To lift the pen of a plotter, a small motor winds a 0.8 mm nylon cord on this drum. Measured from the motor's face, the 5 mm shaft is 20 mm long, with a flat 2 mm from its axis; the motor's pilot ends at 2 mm and the sliding pen plate passes at 13 mm, with the cord's lower end fixed behind it 11.8 mm out, 35 mm below the shaft and 13.5 mm to one side. The cord must move 12 mm and pull up to 2.6 N with 0.03 N m from the motor, it goes slack whenever the pen rests on the paper and must not jump off, and 2,000 drums a year are needed for indoor use.

The cord's short stroke keeps this simple. On an 8 mm groove root the cord runs at 4.4 mm radius, so 12 mm takes 12 / 4.4 = 2.7 rad, less than half a turn. One groove, 1.2 mm wide, is enough and the cord never climbs on itself. The torque is 2.6 x 4.4 = 11 N mm, about a third of what the motor gives.

A slack cord could slip over a low rim, so the groove is 2 mm deep, two and a half cords. That makes the drum 12 mm across. The cord enters through a 1.2 mm hole from the back and is held by a knot behind it, with no clamp.

At 6.5 mm long the drum fits between pilot and pen plate. Its 4.2 mm hub holds an M2.5 set screw that bears on the shaft's flat.

It is turned from 6061-T6, with the bore reamed to the shaft, then drilled and tapped in a jig and anodised black.

CAD program (CadQuery, mm):

```python
"""Drum. z = 0 is its back end, 6 mm out from the motor's face, and z points toward the pen plate."""

from math import cos, radians, sin
import cadquery as cq

LEAD = 0.3  # chamfer of bores and ends
SHAFT_D = 5
DRUM_D = 12
DRUM_L = 6.5
DRUM_HUB, DRUM_GROOVE, DRUM_ROOT = 4.2, 1.2, 8  # the groove is 2.5 cords deep, and keeps the cord when it is slack
DRUM_SCREW, CORD_HOLE_AT = 150, (4.7, 60)  # angle of the set screw; radius and angle of the hole behind which the cord is knotted


def polar(r, angle):
    return r * cos(radians(angle)), r * sin(radians(angle))


drum = (
    cq.Workplane("XY")
    .circle(DRUM_D / 2)
    .circle(SHAFT_D / 2)
    .extrude(DRUM_L)
    .faces("<Z or >Z")
    .edges()
    .chamfer(LEAD)
)

groove = (
    cq.Workplane("XY", origin=(0, 0, DRUM_HUB))
    .circle(DRUM_D / 2)
    .circle(DRUM_ROOT / 2)
    .extrude(DRUM_GROOVE)
)
cord_hole = cq.Workplane("XY").moveTo(*polar(*CORD_HOLE_AT)).circle(DRUM_GROOVE / 2).extrude(DRUM_HUB)
screw_hole = (
    cq.Workplane(cq.Plane(origin=(0, 0, DRUM_HUB / 2), xDir=(0, 0, 1), normal=(*polar(1, DRUM_SCREW), 0)))
    .circle(2.5 / 2)
    .extrude(DRUM_D)
)

result = drum.cut(groove).cut(cord_hole).cut(screw_hole)
```
